- Slides along a sampler's arm and carries its upright mast and probe.
- Origin on the arm's axis, level with the probe; x right, y along the arm to the rear, z up; mm.
- Arm: 25 square, anodised, no lubricant; its tip enters from the rear.
- Drive piece inside the arm, its fin up through an 8 mm slot in the arm's top to z 12.5, against the block's roof: two M4 thumbscrews from above at (0, -4) and (0, 7), which also clamp a 1.5 mm plate on top, at z 18.
- Mast: 10 square, its corners clear of R2.2, at (29, 12), foot at z 13, held by an M3 screw from the right. A slider stops at z 31 round it.
- Probe: 2 mm, at (29, 0), to be guided.
- Sprung pad under the arm: 24 N, springs seated at z -17, two 4 mm pegs at (0, -3), (0, 15), clipped below z -20.
- Flag: M3 in the rear face, (20, 23, -7.5).
- Payload 2 N; a crash lifts the probe with 14 N.
- 200 a year; solvent splashes.

Acetal runs dry on anodised aluminium and stands the solvents, so block and bearing can be one milled piece. The roof, 5.5 thick, rides on the arm while the sprung pad pulls it down. The opening is 25.3 wide, 0.15 clear at each side, with a 0.5 chamfer at the rear where the arm's tip enters.

A boss on the right carries the mast in a socket 18 deep. Its floor is closed, which leaves a broach no room for chips, so the corners of R2.2 are milled with a long-reach 4 mm end mill. That is 4.5 diameters deep, which acetal allows. The socket is 0.05 over the mast's size. The boss goes on up as a 16 x 15 collar to z 31, which lengthens the socket and makes the slider's stop.

Low on the boss a lug, 10 high, guides the probe in a 2.2 hole. The 14 N of a crash is less than the pad's 24 N, so the block isn't lifted clear of the arm, but the force acts 29 to one side and does rock it. About the left edge of the arm's flat top, at x -9.5, it turns the block with 14 x 38.5 = 539 N mm against the pad's 24 x 9.5 = 228, so 6 N is enough. The arm stops it in the opening within 1 degree, and the pad draws it back afterwards.

The model, in OpenSCAD:

```openscad
// Y block. Its roof slides on the arm; the sprung gib under the arm keeps it down.

$fn = 96;
eps = 0.01;

// ways that a hole's face looks, as rotations of +z
UP = [0, 0, 0];
DOWN = [180, 0, 0];
RIGHT = [0, 90, 0];
BACK = [-90, 0, 0];

M3_PITCH = 0.5;  // ISO metric
M3_CLEAR = 3.4;
M4_CLEAR = 4.5;
DRILL_POINT = 0.3;  // height of a 118 degree point over its diameter
LEAD_IN = 0.5;
FLAG_REACH = 7.5;
Y_SENSOR_X = 20;
ARM_W = 25;
ARM_R = 3;
THUMB_YS = [-4, 7];
BLOCK_HALF = 17;
BLOCK_Y = [-11, 23];
BLOCK_Z = [-20, 18];
BLOCK_PLAY = 0.15;
BLOCK_FLOOR = 3;
SLIDE_FILM = 0.02;
GIB_PEG_D = 4;
GIB_PEG_YS = [-3, 15];
BOSS_X = 37;
BOSS_Y = 2.5;
GUIDE_LUG = [10, 5];  // lug: height, nose
MAST_X = 29;
MAST_Y = 12;
MAST_W = 10;
MAST_R = 2.2;
MAST_SEAT = 18;
MAST_SCREW_Y = -2.3;
MAST_SCREW_END = 6;
COLLAR_W = 15;
COLLAR_TOP = 31;  // the block's collar round the mast is the slider's lower stop
PROBE_D = 2;

function about(size, centre = 0) = [centre - size / 2, centre + size / 2];

BLOCK_WAY = [about(ARM_W + 2 * BLOCK_PLAY), [BLOCK_Z[0] + BLOCK_FLOOR, ARM_W / 2 + SLIDE_FILM]];

// A rectangle between two pairs of limits.
module span(u, v, r = 0) {
    if (r > 0)
        offset(r = r)
            translate([u[0] + r, v[0] + r])
                square([u[1] - u[0] - 2 * r, v[1] - v[0] - 2 * r]);
    else
        translate([u[0], v[0]])
            square([u[1] - u[0], v[1] - v[0]]);
}

// Holes into a face that looks along way, with the drill's point if asked.
module holes(points, way, d, depth, point = false) {
    tip = point ? DRILL_POINT * d : 0;
    for (p = points)
        translate(p)
            rotate(way)
                rotate_extrude()
                    polygon([[0, eps], [d / 2, eps], [d / 2, -depth], [0, -depth - tip]]);
}

// Blind threads, drilled two pitches deeper than they are tapped.
module tapped(points, way, size, pitch, depth) {
    holes(points, way, size, depth);
    holes(points, way, size - pitch, depth + 2 * pitch, point = true);
}

module mast_socket(play = 0.025) {
    span(about(MAST_W + 2 * play, MAST_X), about(MAST_W + 2 * play, MAST_Y), MAST_R);
}

module block_plan() {
    offset(r = 2) offset(delta = -2)
        offset(r = -4.2) offset(delta = 4.2) {
            span(about(2 * BLOCK_HALF), BLOCK_Y);
            span([0, BOSS_X], [BOSS_Y, BLOCK_Y[1]]);
        }
}

// A length of the arm's way that ends at y, wider by grow all round.
module way_length(y, length, grow = 0) {
    translate([0, y, 0])
        rotate([90, 0, 0])
            linear_extrude(length)
                span(BLOCK_WAY[0] + [-grow, grow], BLOCK_WAY[1] + [-grow, grow], ARM_R - LEAD_IN + grow);
}

module arm_way() {
    way_length(BLOCK_Y[1] + eps, BLOCK_Y[1] - BLOCK_Y[0] + 2 * eps);
    // the arm's tip enters here
    hull() {
        way_length(BLOCK_Y[1] - LEAD_IN, eps);
        way_length(BLOCK_Y[1] + eps, eps, LEAD_IN);
    }
}

module carrier() {
    difference() {
        union() {
            translate([0, 0, BLOCK_Z[0]])
                linear_extrude(BLOCK_Z[1] - BLOCK_Z[0])
                    block_plan();
            // the probe's guide
            translate([0, 0, BLOCK_Z[0]])
                linear_extrude(GUIDE_LUG[0])
                    span([0, BOSS_X], [-GUIDE_LUG[1], MAST_Y], 2);
            // the collar
            translate([0, 0, BLOCK_Z[1] - eps])
                linear_extrude(COLLAR_TOP - BLOCK_Z[1] + eps)
                    span(about(2 * (BOSS_X - MAST_X), MAST_X), about(COLLAR_W, MAST_Y), 3);
        }
        arm_way();
        translate([0, 0, COLLAR_TOP - MAST_SEAT])
            linear_extrude(MAST_SEAT + eps)
                mast_socket();
        holes([[BOSS_X, MAST_Y + MAST_SCREW_Y, COLLAR_TOP - MAST_SEAT + MAST_SCREW_END]], RIGHT, M3_CLEAR, BOSS_X - MAST_X);
        holes([for (y = THUMB_YS) [0, y, BLOCK_Z[1]]], UP, M4_CLEAR, BLOCK_Z[1]);
        holes([[MAST_X, 0, BLOCK_Z[0]]], DOWN, PROBE_D + 0.2, GUIDE_LUG[0] + eps);
        holes([for (y = GIB_PEG_YS) [0, y, BLOCK_Z[0]]], DOWN, GIB_PEG_D + 0.1, BLOCK_FLOOR + eps);
        tapped([[Y_SENSOR_X, BLOCK_Y[1], -FLAG_REACH]], BACK, 3, M3_PITCH, 8);
    }
}

carrier();
```
